Two servos tilt an android's head through push rods, and each needs a lever between its output and its rod. The servo's output disc is 20 mm across, with four M3 threads on a 14 mm circle. The rod's ball joint sits 25 mm from the output's axis, on the side of the lever that faces the servo. Its ball is 9 mm long over its collars and is held by an M3 screw 12 mm long. The lever swings about 32° each way. The servo gives up to 3 N m, which is 120 N at the ball, first one way and then the other. Any play shows as a trembling head. The yearly need is 120, for dry indoor use.

The ball's centre lies 4.5 mm off the lever's face, so the rod twists the lever as well as bending it. For a 9 × 3 mm arm the bending at the hub is 120 × 14 / 40.5 = 41 MPa. The twist of 120 × 6 N mm adds 33 MPa of shear, together about 70 MPa. Stainless 304 takes this load in both directions without a coating that could wear off.

The M3 screw passes 9 mm of ball and has 3 mm left, exactly the sheet's thickness. The thread is therefore tapped in the lever itself, and there is no loose nut to work free. The screw itself could still turn loose under the reversing load, so it is fitted with thread lock.

A 22 mm round hub covers the output disc, with four 3.4 mm holes. The flat outline is laser-cut, tapped and tumbled, and fits left and right alike.

CAD program (OpenSCAD, mm):

```openscad
// Neck crank.

$fn = 96;

HUB_PCD = 14;
CRANK_L = 25;
CRANK_T = 3;

eps = 0.01;

module ring(d, count = 4, start = 45) {
    for (k = [0 : count - 1])
        rotate(start + 360 * k / count)
            translate([d / 2, 0])
                children();
}

module neck_crank_flat() {
    difference() {
        union() {
            circle(r = 11);
            hull() {
                circle(d = 9);
                translate([CRANK_L, 0]) circle(d = 9);
            }
        }
        ring(HUB_PCD) circle(d = 3.4);
    }
}

difference() {
    linear_extrude(CRANK_T) neck_crank_flat();
    translate([CRANK_L, 0, -eps])
        cylinder(d = 3, h = CRANK_T + 2 * eps);
}
```
